In a robot's wrist one shaft has to turn a mitre gear while a second, thinner shaft runs through its middle at another speed.

Interfaces, from z = 0 at the gear's cone apex outwards:
- Mitre gear, bore 16.98, z = 12.5 to 30, set screw at 25.6.
- Two ball bearings 17 × 30 × 7 at z = 30 to 37 and 48 to 55, with a spacer between their inner rings.
- Belt pulley, bore 17, with a keyway for a 4 × 4 × 8 key, z = 55 to 65.5. It must not creep off.
- Another pulley turns at z = 68.5 and beyond.
- The inner shaft is 8 mm. It needs a needle bearing 8 × 12 × 8 and a lip seal 8 × 12 × 3 inside this one.

Speed is 6,000 rpm, peak torque 0.46 N m. Make 1,500 a year.

Gear, bearings, spacer and pulley already stand end to end, so the outside needs no shoulder. It is one plain diameter of 17.008 mm, a press fit in the bearings and a shrink fit in the gear. The shrunk gear closes the stack at one end, and a circlip in a groove at z = 65.5 closes it at the other. The shaft ends at 68.1, just short of the next pulley.

Inside, an 11.98 mm bore runs from the gear end to z = 55. The needle bearing is pressed to its bottom, directly under the outer ball bearing, and the seal sits at the mouth. The rest is bored 9 mm, which clears the inner shaft by 0.5 mm all round and leaves 1.5 mm of steel under the keyseat. That is thin, but 0.46 N m asks little of it. It is turned from C45; the keyseat and a 0.7 mm flat for the set screw are milled.

CAD program (OpenSCAD, mm):

```openscad
// Hollow shaft.

$fn = 96;

B6903 = [17, 30, 7];
FLAT = 0.7;  // depth of the flats that set screws bear on
WRIST_PULLEY = 9;
INNER_ROW = 56.5;
BEVEL_SCREW_Z = 25.6;
JOURNAL = 17.008;
NEEDLE_SEAT = [11.98, 42];  // press fit of a drawn cup HK0808, under the outer bearing: bore, depth
SHAFT_START = 13;
KEY = [4, 4, 8];  // DIN 6885 A
KEYSEAT = 2.5;
CLIP_GROOVE = [16.2, 1.1];  // DIN 471, 17 x 1
INNER_CLIP = INNER_ROW + WRIST_PULLEY;
SHAFT_END = INNER_CLIP + 2.6;
BORE = 9;
EDGE = 0.4;

BEVEL_FLAT = [BEVEL_SCREW_Z - 3.5, BEVEL_SCREW_Z + 3.5];
INNER_KEY = INNER_CLIP - 4.5;

// The room of a round seat above a face, with its lead-in.
module seat(d, depth, lead = 0.6) {
    rotate_extrude()
        polygon([
            [0, -0.5],
            [d / 2 + lead + 0.5, -0.5],
            [d / 2, lead],
            [d / 2, depth],
            [0, depth]
        ]);
}

// The half section of the shaft, with its edges broken.
module half_section() {
    difference() {
        polygon([
            [BORE / 2, SHAFT_START],
            [JOURNAL / 2 - EDGE, SHAFT_START],
            [JOURNAL / 2, SHAFT_START + EDGE],
            [JOURNAL / 2, SHAFT_END - EDGE],
            [JOURNAL / 2 - EDGE, SHAFT_END],
            [BORE / 2 + EDGE, SHAFT_END],
            [BORE / 2, SHAFT_END - EDGE]
        ]);
        translate([CLIP_GROOVE[0] / 2, INNER_CLIP])
            square([CLIP_GROOVE[0] / 2, CLIP_GROOVE[1]]);
    }
}

// What a flat on the +x side takes off a shaft.
module flat(d, z0, z1) {
    translate([d / 2 - FLAT, -d, z0])
        cube([d / 2 + FLAT, 2 * d, z1 - z0]);
}

// For a key that is centred at z, on the +x side.
module keyseat(z) {
    hull()
        for (side = [-1, 1])
            translate([B6903[0] / 2 - KEYSEAT, 0, z + side * (KEY[2] - KEY[0]) / 2])
                rotate([0, 90, 0])
                    cylinder(d = KEY[0], h = B6903[0] / 2 + KEYSEAT);
}

difference() {
    rotate_extrude()
        half_section();
    flat(B6903[0], BEVEL_FLAT[0], BEVEL_FLAT[1]);
    keyseat(INNER_KEY);
    translate([0, 0, SHAFT_START])
        seat(NEEDLE_SEAT[0], NEEDLE_SEAT[1], EDGE);
}
```
